- Drives an absolute multiturn encoder from a slewing ring, to report a wheel module's heading.
- Ring: outside teeth, module 5, 93 teeth, 20-degree pressure angle. The axes are 277.5 mm apart.
- Heights are measured down from the encoder's flange. Ring teeth: 8 to 58 mm. Encoder pilot: ends at 10 mm. Shaft: 10 mm in diameter, ends at 30 mm, with a flat 4.5 mm from its axis between 12 mm and the end. A turning plate passes 65 mm below.
- The ring turns 120 degrees each way at about 30 degrees a second.
- No load but the encoder's friction. Some play is needed, as the ring is large and may run out slightly.
- Fitted from below, with the encoder in place. 48 a year.

The centre distance fixes the tooth count: 2 × 277.5 / 5 = 111 teeth in all, less 93, leaves 18. That is just enough for 20-degree teeth without undercut. The ratio of 5.17 turns the ring's 120 degrees into 620 at the shaft, which the multiturn encoder can count.

With almost no load, 15 mm of face width is plenty, and plain C45 needs no hardening. The blank is turned and reamed, then hobbed; standard module 5 hobs exist, and 48 a year don't justify a mould or die. The teeth are thinned slightly for running play.

The shaft is short, so a hub 26 mm in diameter and 13 mm long stands above the teeth, towards the encoder. An M4 set screw through the hub presses on the shaft's flat, above the teeth, where a key can reach it. The 10 mm bore goes right through.

CAD program (build123d, mm):

```python
"""Pinion. The underside of its teeth is z = 0, 41 mm below the encoder's flange; z points up, towards the encoder."""

from functools import cache
from math import acos, cos, degrees, pi, radians, sin, tan
from build123d import *

MODULE = 5
PINION_TEETH = 18
BACKLASH = 0.3
PINION_W = 15
PINION_HUB = 26
PINION_HUB_H = 13
ENCODER_SHAFT = 10
LOW = (Align.CENTER, Align.CENTER, Align.MIN)
HIGH = (Align.CENTER, Align.CENTER, Align.MAX)


def polar(radius, angle):
    return radius * cos(radians(angle)), radius * sin(radians(angle))


def holes(points, diameter, plane=Plane.XY, depth=None):
    """Through holes along the plane's normal, or as deep as given below the plane."""
    with Locations(plane), Locations(*points):
        if depth:
            Cylinder(diameter / 2, depth, align=HIGH, mode=Mode.SUBTRACT)
        else:
            Hole(diameter / 2)


def gear_outline(teeth):
    """Involute teeth, 20 degrees, the first on +x."""
    pitch = MODULE * teeth / 2
    base, tip, root = pitch * cos(radians(20)), pitch + MODULE, pitch - 1.25 * MODULE
    involute = lambda r: degrees(tan(acos(base / r)) - acos(base / r))
    half = lambda r: degrees((pi * MODULE - BACKLASH) / 4 / pitch) + involute(pitch) - involute(max(r, base))
    start, step = max(base, root), 360 / teeth
    flank = (start, (start + tip) / 2, tip) if root > base else (start, (start + pitch) / 2, pitch, (pitch + tip) / 2, tip)
    foot = half(root) + (0 if root > base else degrees(0.18 * MODULE / root))
    with BuildLine() as tooth:
        for side in (-1, 1):
            for i in range(0, len(flank) - 1, 2):
                ThreePointArc(*[polar(r, side * half(r)) for r in flank[i : i + 3]])
            if root < base:
                Polyline(polar(base, side * half(base)), polar(root + 0.5 * MODULE, side * half(base)), polar(root, side * foot))
        Line(polar(tip, -half(tip)), polar(tip, half(tip)))
        Line(polar(root, foot), polar(root, step - foot))
    return Face(Wire([edge.rotate(Axis.Z, k * step) for k in range(teeth) for edge in tooth.edges()]))


SET_SCREW_Z = PINION_W + PINION_HUB_H / 2
SET_SCREW_FACE = Plane((-PINION_HUB / 2, 0, SET_SCREW_Z), z_dir=(-1, 0, 0))


@cache
def make_pinion():
    with BuildPart() as part:
        extrude(gear_outline(PINION_TEETH), PINION_W, dir=(0, 0, 1))
        Cylinder(PINION_HUB / 2, PINION_W + PINION_HUB_H, align=LOW)
        holes([(0, 0)], ENCODER_SHAFT)
        holes([(0, 0)], 4, SET_SCREW_FACE, PINION_HUB / 2)
    return part.part


result = make_pinion()
```
